In a direct-drive drone motor this part keeps the rotor on its bearings and centres the propeller. Lengths are from the rear bearing's rear face, positive towards the propeller. Two bearings with 6 mm bores occupy 0 to 5 and 15.4 to 20.4 mm; a spacer with a 6.1 mm bore fills the length between their inner rings.

The rotor's cap follows, with a 6.5 mm bore up to 26.1 mm, chamfered to 7.1 mm, then an 8 mm counterbore up to the propeller's face at 27.5 mm. The propeller has a 4 mm centring hole. At the rear, an M3 × 6 screw pulls a cupped washer against the bearing; the screw's head bears at -2.5 mm and the cup's floor is at -1 mm. The screw clamps with 830 N, and thrust adds up to 30 N towards the propeller. Drive torque doesn't pass through here. The rotor must come off for service. Speed is 8,900 rpm, in damp air; 3,000 a year.

Thrust and clamping both pull the cap against the shaft, so a solid collar takes them, 7.9 mm across and 1.2 mm thick. It bears on about 9.4 mm² of the cap's floor, 88 MPa at 830 N. Its top lies 0.2 mm under the propeller's face.

The material is 420 stainless, turned soft and induction hardened only skin deep, so the thread inside stays tough. Journal, seat and pin are then ground, with a relief under the collar for the wheel.

The journal is 5.995 mm, a push fit, so the rotor can be drawn off. It passes freely through the cap's bore; only the 6.53 mm seat near the collar is pressed. The 4 mm pin stands 3.8 mm above the propeller's face. The radius at its foot is only 0.1 mm, so it ends 0.1 mm under that face. A 0.3 mm radius would rise 0.1 mm above the face and be 4.03 mm across there, so a sharp-edged 4 mm hole would ride on it and the propeller wouldn't sit flat.

The rear end stops at -0.6 mm, 0.4 mm clear of the cup's floor, so the screw always clamps the bearings and never the shaft. The M3 thread leaves a 1.5 mm wall.

The part in CadQuery (millimetres):

```python
"""Shaft. Its collar holds the cap against the thrust; z = 0 is the rear end, 0.6 mm behind the rear bearing's rear face.

Names that end in _Z count from the motor's mounting face, 4.7 mm behind that bearing face.
"""

import math
import cadquery as cq

EDGE = 0.1  # edge break of the collar
LEAD_IN = 0.3  # chamfer of the rear end; the ramp up to the seat is twice as long
RUNNING_GAP = 0.5  # between the motor's fixed base and its turning rotor
M3 = 3
M3_CORE = 2.5
M3_MOUTH = 3.4
DRILL_POINT = 140
RING_L = 17
BEARING_BORE = 6
PAD_H = 3
HEEL_H = 1.7
BASE_FIN, BASE_GROOVE = 0.9, 1.4
RIM_Z = PAD_H + HEEL_H
RIM_H = RIM_Z + 2 * BASE_FIN + BASE_GROOVE
REAR_BEARING_Z = 4.7
CAP_H = 5.5
BOSS_H = 1.3
SEAT_H = CAP_H + BOSS_H
COLLAR_SINK = 0.2
HUB_BORE = 6.5
PIN_D, PIN_L, PIN_CHAMFER, PIN_R = 4, 4, 0.3, 0.1  # propeller pilot, 4 h6; the radius at its foot stays under the propeller's face
COLLAR_D, COLLAR_T = 7.9, 1.2
SHAFT_SEAT_D, SHAFT_SEAT_L = HUB_BORE + 0.03, 5  # press fit in the hub
JOURNAL_D = BEARING_BORE - 0.005  # about 6 g5: a push fit in the inner rings, so that the rotor comes off
RELIEF_W, RELIEF_D = 1, 6.1  # grinding relief under the collar
END_THREAD, END_DRILL = 6.5, 8
WASHER_CUP = 1
DRAW = 0.4  # between the shaft's end and the cup's floor, so that the screw clamps the inner rings
RING_Z = RIM_H + RUNNING_GAP
CAP_Z = RING_Z + RING_L
PROP_Z = CAP_Z + SEAT_H
SHAFT_Z = REAR_BEARING_Z - WASHER_CUP + DRAW
COLLAR_TOP = PROP_Z - COLLAR_SINK - SHAFT_Z  # on the shaft, from its rear end
COLLAR_UNDER = COLLAR_TOP - COLLAR_T
SHAFT_L = COLLAR_TOP + PIN_L


def point_depth(d):
    """The length of a drill's cone."""
    return d / 2 / math.tan(math.radians(DRILL_POINT / 2))


def tapped_hole(thread, drilled):
    """The room of a blind, countersunk M3 hole that goes up from z = 0."""
    return (
        cq.Workplane("XZ")
        .polyline([
            (0, 0), (M3_MOUTH / 2, 0), (M3 / 2, (M3_MOUTH - M3) / 2), (M3 / 2, thread),
            (M3_CORE / 2, thread), (M3_CORE / 2, drilled), (0, drilled + point_depth(M3_CORE)),
        ])
        .close()
        .revolve(360, (0, 0), (0, 1))
    )


seat_end, relief = COLLAR_UNDER - SHAFT_SEAT_L, COLLAR_UNDER - RELIEF_W
shaft = (
    cq.Workplane("XZ")
    .moveTo(0, 0)
    .lineTo(JOURNAL_D / 2 - LEAD_IN, 0)
    .lineTo(JOURNAL_D / 2, LEAD_IN)
    .lineTo(JOURNAL_D / 2, seat_end)
    .lineTo(SHAFT_SEAT_D / 2, seat_end + 2 * LEAD_IN)
    .lineTo(SHAFT_SEAT_D / 2, relief)
    .lineTo(RELIEF_D / 2, relief)
    .lineTo(RELIEF_D / 2, COLLAR_UNDER)
    .lineTo(COLLAR_D / 2, COLLAR_UNDER)
    .lineTo(COLLAR_D / 2, COLLAR_TOP - EDGE)
    .lineTo(COLLAR_D / 2 - EDGE, COLLAR_TOP)
    .lineTo(PIN_D / 2 + PIN_R, COLLAR_TOP)
    .tangentArcPoint((PIN_D / 2, COLLAR_TOP + PIN_R), relative=False)
    .lineTo(PIN_D / 2, SHAFT_L - PIN_CHAMFER)
    .lineTo(PIN_D / 2 - PIN_CHAMFER, SHAFT_L)
    .lineTo(0, SHAFT_L)
    .close()
    .revolve(360, (0, 0), (0, 1))
    .cut(tapped_hole(END_THREAD, END_DRILL))
)

result = shaft
```
